- Job: sits under the heads of the screws that clamp a robot joint's reducer to its aluminium output piece.
- Screws: eight M12 on a 54 mm circle, heads 18 mm across, each drawn to 60 kN. Friction in this stack carries the joint's torque, 1,140 N·m at peak.
- Seat: a flat aluminium face, free out to 134 mm diameter, with 13.5 mm screw holes.
- A pressed-in 6 mm locating pin lies 31 mm from the axis, midway between two screws. It must not fall out.
- A nylon cable sleeve, 16.9 mm outside, passes through the middle. Its 21 mm flange must rest on this part.
- Dry, enclosed space; 400 a year.

Bare heads would press on the aluminium with 60,000 N / 111 mm² = 540 MPa and sink in, and the preload would go with them. One ring under all eight heads spreads the force. At 74 mm outside and 18 mm inside it has about 2,900 mm² left between its holes, so the mean pressure falls to 480,000 / 2,900 = 165 MPa.

It is laser cut from 4 mm stainless 304 and tumbled, and needs no plating. A flat ring asks for no machining.

The eight holes are 13.5 mm. Solid metal between them covers the pin's end. The 18 mm bore passes the sleeve with 0.55 mm all round but stops its 21 mm flange. The screw holes let the ring shift by 0.75 mm, which can block the sleeve, so slip the sleeve in to centre the ring before the screws are drawn.

The heads still press on the ring itself with 540 MPa, which is high for 304. Preload loss after running in needs a test.

The part in build123d (millimetres):

```python
"""Large clamp ring."""

import math
from dataclasses import dataclass
from functools import cache
from build123d import *

SEAM = 1
CLEAR = {3: 3.4, 4: 4.5, 5: 5.5, 6: 6.6, 8: 9, 10: 11, 12: 13.5}
CAP_HEAD = {3: 5.5, 4: 7, 5: 8.5, 6: 10, 8: 13, 10: 16, 12: 18}


@dataclass(frozen=True)
class Size:
    """One size of joint. z runs from the seam at its output toward its cap, and its neck points to -x. Screws are (count, thread, length)."""

    name: str
    r: float  # housing
    wall: float
    lobe: tuple  # x, y and radius of the two arcs that swell it into an egg
    swell_z: float
    neck_z: float
    neck: float
    rim_z: float
    top_z: float
    crown: float  # cap
    cap_wall: float
    cap_screws: tuple
    cap_pillar: int
    band_w: float  # seam at the neck
    plug_r: float
    plug_wall: float
    plug_l: float
    neck_screws: tuple
    neck_screw_z: float
    neck_pin: tuple  # diameter, length
    seal: tuple  # inner radius, outer radius, width
    roller: tuple  # crossed roller bearing: bore radius, race radius, outer radius, width
    roller_r: float
    roller_screws: tuple
    bulkhead: float
    gear: int  # strain wave set
    spline: tuple  # circular spline: cup radius, pilot radius, outer radius, width
    ring_r: float
    ring_screws: tuple
    ring_grip: float
    ring_washer: tuple  # bore, outside, thickness
    o_ring: tuple  # cord, and the depth and width of its rebate
    boss_t: float  # of the flexspline
    nut_t: float
    hub_r: float
    hub_screws: tuple
    hub_pins: tuple  # circle radius, diameter, length
    clamp_t: float
    case_r: float  # motor
    case_front: float
    stack: float
    stator: tuple  # bore radius, outer radius, length of the end turns
    rotor_r: float
    ball: tuple  # bore radius, outer radius, width
    snap: tuple  # snap ring: groove depth, thickness, radial width
    lip_seal: tuple  # outer radius, width
    shaft_bore: float
    shield_t: float
    brake: tuple  # disc radius, screw circle radius, outer radius, length
    brake_screw: int
    small_screw: int
    pillar: int
    tube: tuple  # bore radius, end radius, stock radius
    tail_r: float
    lead_hole: float
    phase_d: float
    wire_d: float

    carrier_t = 4
    board_pillar = 6
    plug_lip = 2

    roller_z = property(lambda s: s.seal[2] + 1)
    bulkhead_z = property(lambda s: s.roller_z + s.roller[3])
    spline_z = property(lambda s: s.bulkhead_z + s.bulkhead)
    case_z = property(lambda s: s.spline_z + s.spline[3])
    room_z = property(lambda s: s.case_z + s.case_front)
    stack_z = property(lambda s: s.room_z + 2 + s.stator[2])
    shield_z = property(lambda s: s.stack_z + s.stack + s.stator[2] + 3)
    front_ball_z = property(lambda s: s.room_z - s.ball[2])
    rear_ball_z = property(lambda s: s.brake_z - s.ball[2])
    journal_z = property(lambda s: s.brake_z + s.snap[1] + SNAP_PLAY + 5 * s.snap[0])
    lead_z = property(lambda s: s.shield_z - 3 - s.lead_hole / 2)
    brake_z = property(lambda s: s.shield_z + s.shield_t)
    tail_z = property(lambda s: s.brake_z + s.brake[3])
    carrier_z = property(lambda s: s.brake_z + s.pillar)
    board_z = property(lambda s: s.carrier_z + s.carrier_t + s.board_pillar)
    well_z = property(lambda s: s.carrier_z + s.carrier_t + s.cap_pillar)
    pillar_r = property(lambda s: (s.stator[1] + s.case_r) / 2)
    nose_r = property(lambda s: s.ball[0] - 1)
    band_r = property(lambda s: s.r - 3)
    neck_face = property(lambda s: s.neck - s.plug_lip)
    neck_pin_at = property(lambda s: ((s.plug_r + s.band_r) / 2, 0))
    ring_head_z = property(lambda s: s.case_z + s.ring_grip - s.ring_screws[2])
    ring_seat_z = property(lambda s: s.ring_head_z + s.ring_washer[2])
    ring_seat_d = property(lambda s: s.ring_washer[1] + 1)
    roller_head_z = property(lambda s: s.roller_z + s.roller_screws[1] + 0.5)
    roller_grip = property(lambda s: s.roller_head_z + s.roller_screws[2] - s.bulkhead_z)
    relief_r = property(lambda s: s.roller[1] + 1)
    boss_r = property(lambda s: round(s.hub_r + 0.8 * s.hub_screws[1]))
    nut_z = property(lambda s: s.bulkhead_z + s.boss_t)
    pilot_z = property(lambda s: s.bulkhead_z + s.hub_screws[1])
    tube_z = property(lambda s: s.pilot_z - 12)
    hub_head_z = property(lambda s: s.nut_z + s.nut_t - s.hub_screws[2])
    hub_pin_z = property(lambda s: s.nut_z - 0.2 - s.hub_pins[2])
    hub_pin_shank = property(lambda s: math.floor(s.roller_z - s.hub_pin_z))
    hub_seat_z = property(lambda s: s.hub_head_z + s.clamp_t)
    clamp_r = property(lambda s: s.hub_r + CAP_HEAD[s.hub_screws[1]] / 2 + 1)
    tube_end_z = property(lambda s: s.carrier_z + s.carrier_t + 2)
    offset = property(lambda s: s.neck_z + s.neck + SEAM)
    cap_points = property(lambda s: [(x, side * y) for x, y in s.cap_screws for side in (1, -1)])


LARGE = Size("Large", r=90, wall=6, lobe=(44, 19, 76), swell_z=30, neck_z=107, neck=112, rim_z=189, top_z=265, crown=22, cap_wall=3, cap_screws=((-52, 58), (72, 76)), cap_pillar=30,
             band_w=21.5, plug_r=77, plug_wall=10, plug_l=21, neck_screws=(16, 6, 20), neck_screw_z=12, neck_pin=(5, 12), seal=(75, 85, 7),
             roller=(16, 66.5, 84, 22), roller_r=78.5, roller_screws=(12, 6, 30), bulkhead=38,
             gear=45, spline=(57, 62, 77.5, 19), ring_r=70, ring_screws=(12, 8, 60), ring_grip=14, ring_washer=(8.7, 16, 1), o_ring=(1.5, 1.1, 2),
             boss_t=4.5, nut_t=15, hub_r=27, hub_screws=(8, 12, 65), hub_pins=(31, 6, 45.5), clamp_t=4,
             case_r=67.5, case_front=22, stack=40, stator=(41, 57.5, 7.5), rotor_r=25, ball=(17.5, 23.5, 7), snap=(0.6, 1.5, 2.3), lip_seal=(23.5, 7), shaft_bore=12, shield_t=8,
             brake=(34, 42, 48, 20), brake_screw=20, small_screw=4, pillar=35, tube=(8.5, 10, 11), tail_r=13.5, lead_hole=11, phase_d=3.6, wire_d=4)
SNAP_PLAY = 0.1


def polar(r, angle):
    return r * math.cos(math.radians(angle)), r * math.sin(math.radians(angle))


def circle_of(r, count, start=0):
    return [polar(r, start + 360 * k / count) for k in range(count)]


def hub_points(s):
    return circle_of(s.hub_r, s.hub_screws[0])


@cache
def clamp_ring(s):
    """Spreads the flexspline screws' force over the aluminium"""
    with BuildPart() as piece:
        with BuildSketch(Plane.XY.offset(s.hub_head_z)):
            Circle(s.clamp_r)
            Circle(s.tube[0] + 0.5, mode=Mode.SUBTRACT)
            with Locations(*hub_points(s)):
                Circle(CLEAR[s.hub_screws[1]] / 2, mode=Mode.SUBTRACT)
        extrude(amount=s.clamp_t)
    return piece.part


result = clamp_ring(LARGE)
```
